A gear motor of 0.9 N m and 225 rpm closes a robot's gripper through this piece, which must push a brass M8 nut with 1.5 kN either way, hold that load without power, and let someone open the fingers by hand from its free end; 3,000 a year, greased. Take z = 0 at the motor side of the 8 × 22 × 11 mm bearing that takes the thrust, with z toward the motor: the nut is 18.6 mm high and its centre travels from z = -30 to -45.2, and links leave the space below it open as far as z = -146.5, where the fingers' pads, 19 mm wide, meet on the screw's axis. The motor's flange is at z = 13 with a boss down to z = 12, and its 6 mm shaft, with a flat, ends at z = 4.5, inside a sleeve of 19 mm bore.

An M8 thread of 1.25 mm pitch rises 1.25 / (π × 7.19) = 0.055, about half its greased friction, so it locks itself. Stainless 303 turns well, doesn't rust and runs well on brass.

It is turned in one piece, 65.5 mm long. A 14 mm head ends at z = 11.5, half a millimetre short of the motor's boss. Its 6 mm socket takes the shaft, and an M3 set screw bears on the flat. The head's shoulder rests on the bearing. A thin nut on the same M8 thread clamps the bearing from below, so thrust passes both ways without loading the set screw.

A relief 6.2 mm across lets the thread run out under the bearing. It is the weakest section under thrust: 1,500 / 30 = 50 MPa. The thread ends at z = -54. A broached hexagon in the tip, 4 mm deep, takes a 4 mm key to open the fingers. The key must have a ball end, because shut pads, or what they hold, bar the straight way from below. Tilted by 10° between the links, it is 92.5 × tan 10° = 16 mm off the axis where the pads begin, and passes in front of them; a wider load needs more tilt.

The model, in CadQuery:

```python
"""Lead screw. The brief's z = 0, the motor side of the bearing, lies at z = -107 here; z points toward the motor in both."""

import math

import cadquery as cq

BLOCK_TOP = -94
BLOCK_BOTTOM = -121
BLOCK_FLOOR = 3
SPINDLE_END = -161

SPINDLE_BEARING = ("30/8", 8, 22, 11)
SPINDLE_HEAD, SPINDLE_SHOULDER, SPINDLE_SET_Z = 14, BLOCK_BOTTOM + BLOCK_FLOOR + SPINDLE_BEARING[3], BLOCK_TOP - 5
SPINDLE_SOCKET, SOCKET_DRILL, RELIEF_R, RELIEF = 8, (5.8, 9), 3.1, (BLOCK_BOTTOM + BLOCK_FLOOR - 0.2, BLOCK_BOTTOM + BLOCK_FLOOR + 2)
RELEASE_KEY, RELEASE_DEEP, RELEASE_DRILLED = 4, 4, 6  # a ball-ended hexagon key in the tip, between the links, opens the fingers without power


def lead_screw_section():
    """The half section as points (radius, z), chamfers included."""
    top = BLOCK_TOP - 1.5
    return [
        (0, SPINDLE_END),
        (4 - 0.9, SPINDLE_END),
        (4, SPINDLE_END + 0.9),
        (4, RELIEF[0]),
        (RELIEF_R, RELIEF[0]),
        (RELIEF_R, RELIEF[1]),
        (4.003, RELIEF[1]),
        (4.003, SPINDLE_SHOULDER),
        (6, SPINDLE_SHOULDER),
        (SPINDLE_HEAD / 2, SPINDLE_SHOULDER + 1),
        (SPINDLE_HEAD / 2, top - 0.5),
        (SPINDLE_HEAD / 2 - 0.5, top),
        (3 + 0.3, top),
        (3, top - 0.3),
        (3, top - SPINDLE_SOCKET),
        (SOCKET_DRILL[0] / 2, top - SPINDLE_SOCKET),
        (SOCKET_DRILL[0] / 2, top - SOCKET_DRILL[1]),
        (0, top - SOCKET_DRILL[1]),
    ]


screw = cq.Workplane("XZ").polyline(lead_screw_section()).close().revolve(360, (0, 0, 0), (0, 1, 0))

# set screw hole, from one side of the head to the axis
set_hole = cq.Workplane("YZ", origin=(0, 0, SPINDLE_SET_Z)).circle(3 / 2).extrude(SPINDLE_HEAD / 2)

# release socket in the tip, with corners on the x axis
tip = cq.Workplane("XY", origin=(0, 0, SPINDLE_END))
release_drill = tip.circle((RELEASE_KEY + 0.1) / 2).extrude(RELEASE_DRILLED)
release_socket = tip.polygon(6, (RELEASE_KEY + 0.05) / math.cos(math.pi / 6)).extrude(RELEASE_DEEP)

result = screw.cut(set_hole).cut(release_drill).cut(release_socket)
```
